A low rail cart for 3.5 t cars stands on two long box girders. This piece closes each girder from below. Lengths run from the front of the frame; widths are centred on the girder.
- The girder's two webs are 130 mm high and 6 thick, with inner faces 208 apart. A 220 mm strip of 6 mm deck closes the top.
- Wheel plates pass down through this piece in two bays: from 2,615 to 3,050, 145 over both plates, and from 4,560 to 4,840, 110 over both.
- The driven wheel's bay ends at 570. It must stay open below, because the wheelset goes in there.
- The rear end beam begins at 5,225.
- The girder bends with up to 14.7 kN m near 2,600, with this side in tension.
- Nothing may hang below the webs.
- Indoor use; 40 a year.

This is the tension side of the girder, interrupted twice by wheels. I make it as one laser-cut S235 plate, 6 mm thick and 4,655 long, from the end of the driven bay to the end beam. At 208 wide it fits between the webs, flush with their lower edges, and is welded to them and painted with the frame.

Each opening is the bay's size plus 0.5 mm all round, so the wheel plates drop through without fitting work. The larger one, 436 x 146, leaves a 31 mm strip on each side. With the two webs and the deck strip, that section still has a modulus of about 98 cm³, so 14.7 kN m gives 150 MPa against a yield of 235. The rear opening, 281 x 111, leaves 48.5 mm strips.

The model, in FreeCAD:

```python
"""Bottom flange."""

import FreeCAD as App
import Part
from FreeCAD import Vector

DECK_L = 5300
DECK_W = 2020
DECK_LIP = 10  # the deck stands out over the frame all round
LENGTH, WIDTH = DECK_L - 2 * DECK_LIP, DECK_W - 2 * DECK_LIP
BEAM_W = 55
BEAM_T = 6
INNER_Y = 780  # the girders reach in so far, under a car's tyres
COPE_PLAY = 0.5
RIB_L = WIDTH / 2 - INNER_Y - 2 * BEAM_T
DRIVE_X = 430
MIDDLE_X, END_X = 2845, 4700  # the idlers
CHEEK_L = 280
CHEEK_T = 15
CHEEK_SPAN = 110  # over both cheeks
BUSH_WALL = 1.5
ARM_PLAY = 1
ARM_CHEEK_XS, ARM_CHEEK_SPAN = (-230, 205), CHEEK_SPAN + 2 * (BUSH_WALL + ARM_PLAY + CHEEK_T)
CHEEK_XS = [(DRIVE_X - CHEEK_L / 2, DRIVE_X + CHEEK_L / 2), (MIDDLE_X + ARM_CHEEK_XS[0], MIDDLE_X + ARM_CHEEK_XS[1]), (END_X - CHEEK_L / 2, END_X + CHEEK_L / 2)]


def block(xs, ys, zs):
    return Part.makeBox(xs[1] - xs[0], ys[1] - ys[0], zs[1] - zs[0], Vector(xs[0], ys[0], zs[0]))


def both(size):
    return -size / 2, size / 2


def make_bottom_flange():
    plate = block((DRIVE_X + CHEEK_L / 2, LENGTH - BEAM_W), both(RIB_L), (0, BEAM_T))
    for (a, b), span in zip(CHEEK_XS[1:], (ARM_CHEEK_SPAN, CHEEK_SPAN)):  # the cheeks and their wheel reach through
        plate = plate.cut(block((a - COPE_PLAY, b + COPE_PLAY), both(span + 2 * COPE_PLAY), (0, BEAM_T)))
    return plate


result = make_bottom_flange()
Part.show(result)
```
